We need a fixed axle for a free-running front wheel on a pushed cart, 60 pieces a year. Take the bracket's outer face as zero.

Inward lie a 12 bracket and a 24 plug, both with 12 mm holes, which the axle must locate and clamp together. Outward, the first of two 6001 bearings (12 bore, 8 wide) begins at 6; a 10 spacer parts them, so the stack ends at 32. Both ends take a 3 mm hardened washer, 8.4 x 16, and an M8 lock nut up to 9.5 high. A cover on the wheel begins at 46.

Between 0 and 6 the axle passes a 16.4 hole in a plastic housing. A spanner must be able to hold the axle there before that housing is fitted.

The worst load is the whole cart on one wheel: 200 N upward at 37.5. Floors may be damp.

A collar between bracket and bearings gives both sides a shoulder to be clamped against. It is 16 across and 6 long, passes the housing, and has flats 14 apart for the spanner.

Bending is worst at the collar's inner face: 200 N x 37.5 mm / 170 mm³ = 44 MPa, so a 12 mm shaft is ample. The spigot is 11.98 for the bracket and plug, the bearing seat 11.99.

Each plain length ends 0.5 short of its stack, 35.5 inside and 25.5 outside. The washers then press on the plug and the inner ring, never on the axle's own step. The M8 ends are 14 long, enough for washer and nut, and the outer tip stops at 45.5, just under the cover. A relief of 6.2 x 2.5 lets the thread run out.

I turn it from stainless 303, which cuts freely and needs no coating that would upset the fits. The flats are milled afterwards.

The part in FreeCAD (millimetres):

```python
"""Axle."""

import FreeCAD as App
import Part
from FreeCAD import Vector

BEAM_END = 405
BRACKET_T = 12
BRACKET_OUT = BEAM_END + BRACKET_T
PLUG_L = 24
AXLE_COLLAR = 16
AXLE_THREAD = 8
AXLE_STUB = 14
AXLE_SPIGOT_D, AXLE_SEAT_D, AXLE_RELIEF, AXLE_FLATS = 11.98, 11.99, (6.2, 2.5), 14
BEARING_W = 8
SPACER_L = 10
HUB_X = 423
HUB_L = 2 * BEARING_W + SPACER_L


def turned(outline):
    """A round piece from its half section (radius, z)."""
    points = [Vector(radius, 0, z) for radius, z in outline]
    section = Part.Face(Part.makePolygon(points + points[:1]))
    return Part.makeSolid(section.revolve(Vector(0, 0, 0), Vector(0, 0, 1), 360))


def axle_end(collar_face, d, length, way):
    """Half section from the collar to the tip of one threaded stub."""
    r, m, end, root, relief = d / 2, AXLE_THREAD / 2, length + AXLE_STUB, AXLE_RELIEF[0] / 2, AXLE_RELIEF[1]
    steps = [(AXLE_COLLAR / 2, 0), (r, 0), (r, length - 0.5), (r - 0.5, length), (root, length), (root, length + relief), (m, length + relief), (m, end - 1), (m - 1, end), (0, end)]
    return [(radius, collar_face + way * z) for radius, z in steps]


AXLE_INNER, AXLE_OUTER, AXLE_SHOULDER = BRACKET_T + PLUG_L - 0.5, HUB_L - 0.5, HUB_X - BRACKET_OUT

axle = turned(axle_end(0, AXLE_SPIGOT_D, AXLE_INNER, -1)[::-1] + axle_end(AXLE_SHOULDER, AXLE_SEAT_D, AXLE_OUTER, 1))
for x in (-AXLE_FLATS / 2 - AXLE_COLLAR, AXLE_FLATS / 2):  # a spanner holds it against the lock nut
    axle = axle.cut(Part.makeBox(AXLE_COLLAR, AXLE_COLLAR, AXLE_SHOULDER, Vector(x, -AXLE_COLLAR / 2, 0)))

result = axle.removeSplitter()
Part.show(result)
```
